- Extends the armrest tube of a walking trainer and holds a sliding hand grip.
- Datum: the end face of the arm tube, 35 mm outside and 30 inside. Two M5 screws come through it from above and below, 21 mm behind the datum.
- The grip's tube is 17.92 mm in diameter. It slides in from the front and locks by a stock quick-release collar, 25.4 mm bore and 15 mm wide.
- A side M5 screw, 67 mm ahead of the datum, runs in the tube's slot and stops it turning. It enters from the outer side on either arm.
- A forearm pad saddles a 38 mm cylinder, with M5 screws from above at 20 and 100 mm. On the left arm a button housing is screwed to the outer side at 82 and 104 mm.
- Load: 400 N down on the pad, centred 55 mm ahead.
- 200 a year, the same for both arms.

Everything here is round about one axis, so I turn it from 6061 bar, ream the bore to 18 mm and anodise it. The grip then has 0.08 mm of play.

A 29.8 mm spigot reaches 40 mm into the arm, well past the two screws. The pad's load puts 400 N x 55 mm = 22 N m on its root, only 10 MPa.

The 38 mm body is 111 mm long, just beyond the last thread at 104. Its 10 mm wall gives the M5 screws two diameters of thread.

In front, a 25.4 mm nose, 30 mm long, takes the collar. Its wall is only 3.7 mm, and one slit, 2.5 mm wide and 24 long, lets it close on the tube.

The guide screw's thread goes through both sides, so either arm can use it from outside. The right sleeve keeps two unused side threads; that costs less than a second version.

CAD program (build123d, mm):

```python
"""Handle sleeve. Along z from the arm's end; y is up."""

from build123d import *

ARM_D = 35
ARM_WALL = 2.5
SLEEVE_D, SLEEVE_L, SLEEVE_SPIGOT, SLEEVE_NOSE_D, SLEEVE_NOSE_L, SLEEVE_SLIT = 38, 111, 40, 25.4, 30, (2.5, 24)  # nose: 1 inch seat clamp
SLEEVE_SCREW_X, TROUGH_SCREWS, GUIDE_SCREW_X = -21, (20, 100), 67  # from the arm's end
POD_SCREWS = (82, 104)
UP = (0, 0, 1)
FRONT = (1, 0, 0)
PORT = (0, 1, 0)
UNDER = (Align.CENTER, Align.CENTER, Align.MAX)
CUT = Mode.SUBTRACT


def facing(point, way, x_dir=None):
    """A place whose z axis points that way."""
    return Location(Plane(origin=point, x_dir=x_dir, z_dir=way))


def outline(points, mode=Mode.ADD):
    area = sum(a[0] * b[1] - b[0] * a[1] for a, b in zip(points, points[1:] + points[:1]))
    Polygon(*(points if area > 0 else points[::-1]), align=None, mode=mode)


def holes(points, d, depth, face=UP):
    """Holes into the face that looks that way."""
    with Locations(*[facing(p, face) for p in points]):
        Cylinder(d / 2, depth, align=UNDER, mode=CUT)


def chamfered(profile):
    """Corners (r, z) or (r, z, chamfer) as plain points."""
    points = []
    for before, corner, after in zip(profile[-1:] + profile[:-1], profile, profile[1:] + profile[:1]):
        here = Vector(corner[:2])
        cut = [here + (Vector(other[:2]) - here).normalized() * corner[2] for other in (before, after)] if len(corner) > 2 else [here]
        points += [(p.X, p.Y) for p in cut]
    return points


def turned(profile, mode=Mode.ADD):
    with BuildSketch(Plane.XZ) as section:
        outline(chamfered(profile))
    revolve(section.sketch, Axis.Z, mode=mode)


SLEEVE_BORE, SLEEVE_SPIGOT_R, SLEEVE_END = 18, ARM_D / 2 - ARM_WALL - 0.1, SLEEVE_L + SLEEVE_NOSE_L
SLEEVE = [(SLEEVE_BORE / 2, -SLEEVE_SPIGOT), (SLEEVE_SPIGOT_R, -SLEEVE_SPIGOT, 1), (SLEEVE_SPIGOT_R, 0), (SLEEVE_D / 2, 0, 0.5), (SLEEVE_D / 2, SLEEVE_L, 2),
          (SLEEVE_NOSE_D / 2, SLEEVE_L), (SLEEVE_NOSE_D / 2, SLEEVE_END, 0.5), (SLEEVE_BORE / 2, SLEEVE_END, 0.5)]

with BuildPart() as sleeve:
    turned(SLEEVE)
    with BuildSketch(Plane.XZ):
        with Locations((0, SLEEVE_END)):
            SlotOverall(2 * SLEEVE_SLIT[1], SLEEVE_SLIT[0], rotation=90)
    extrude(amount=-SLEEVE_D, mode=CUT)
    holes([(0, SLEEVE_D / 2, SLEEVE_SCREW_X)], 5, SLEEVE_D, PORT)
    holes([(0, SLEEVE_D / 2, z) for z in TROUGH_SCREWS], 5, SLEEVE_D / 2, PORT)
    holes([(SLEEVE_D / 2, 0, GUIDE_SCREW_X)], 5, SLEEVE_D, FRONT)
    holes([(SLEEVE_D / 2, 0, z) for z in POD_SCREWS], 5, SLEEVE_D / 2, FRONT)

result = sleeve.part
```
